- The shaft on which an engine stand's head turns, by hand, full circle.
- Datum: front face of the head plate, which is 12 mm thick, bored 59.5 mm and welded to the shaft on both sides.
- Runs greased in a fixed sleeve, 60 mm bore and 135 long, whose mouth is 20.2 mm behind the datum. Allow for some weld distortion.
- A 12 mm locking pin drops through sleeve and shaft 80.2 mm behind the datum. At least four positions, no more than 90° apart.
- A 20 mm turning bar slides crosswise through the shaft 168 mm behind the datum.
- Loads: 4.41 kN down, 300 mm ahead of the datum; 220 N·m of torque on the pin.
- The head must not slide back into the sleeve. 4,000 a year.

Bending peaks at the sleeve's mouth: 4.41 kN × 320 mm = 1.41 kN·m. A tube 59 mm outside and 50 inside has 9,760 mm³, which gives 145 MPa in S355. The 59 leaves 1 mm of play in the sleeve for distortion.

I turn it from thicker tube so that a collar, 65 mm across and 8 long, stays on. The plate seats against its front and is welded there. Its rear face stops the head against the sleeve, with 0.2 mm of end play. The front end stops 5 mm inside the plate, which leaves a step for the second ring weld.

Three 13 mm holes drilled right through at 60° give six locking positions and leave 18 mm webs. The pin bears with 4.0 kN on 12 × 4.5 mm, or 75 MPa. The bar's hole is 21 mm. The tail ends 190 mm behind the datum and has a 2 mm chamfer to lead it into the sleeve.

CAD program (FreeCAD, mm):

```python
"""Spindle. The plate's face lies on z = 0."""

import FreeCAD as App
import Part
from FreeCAD import Vector

SLEEVE_FRONT = 60  # from the sleeve's mouth to the locking pin's axis
SPINDLE_D, SPINDLE_BORE, SPINDLE_SET = 59, 50, 5  # its end is set back in the plate for the front ring weld
SPINDLE_L, SPINDLE_LEAD = 185, 2
COLLAR_D, COLLAR_L, END_PLAY = 65, 8, 0.2  # seats the plate, takes the rear ring weld, rides on the sleeve
PLATE_T = 12
INDEX_HOLES, PIN_HOLE = 6, 13
HANDLE_AT, HANDLE_HOLE = 168, 21  # behind the plate's face
INDEX_AT = PLATE_T + COLLAR_L + END_PLAY + SLEEVE_FRONT

rear = -SPINDLE_SET - SPINDLE_L

collar = Part.makeCylinder(COLLAR_D / 2, COLLAR_L, Vector(0, 0, -PLATE_T - COLLAR_L))
tube = Part.makeCylinder(SPINDLE_D / 2, SPINDLE_L, Vector(0, 0, rear))
rear_edges = [e for e in tube.Edges if abs(e.CenterOfMass.z - rear) < 0.01]
tube = tube.makeChamfer(SPINDLE_LEAD, rear_edges)
tube = tube.fuse(collar).removeSplitter()
tube = tube.cut(Part.makeCylinder(SPINDLE_BORE / 2, SPINDLE_L + 2, Vector(0, 0, rear - 1)))

pin = Part.makeCylinder(PIN_HOLE / 2, 2 * SPINDLE_D, Vector(0, -SPINDLE_D, -INDEX_AT), Vector(0, 1, 0))
for i in range(INDEX_HOLES // 2):
    tube = tube.cut(pin.rotated(Vector(0, 0, 0), Vector(0, 0, 1), i * 360 / INDEX_HOLES))

handle = Part.makeCylinder(HANDLE_HOLE / 2, 2 * SPINDLE_D, Vector(-SPINDLE_D, 0, -HANDLE_AT), Vector(1, 0, 0))
tube = tube.cut(handle)

result = tube
Part.show(result)
```
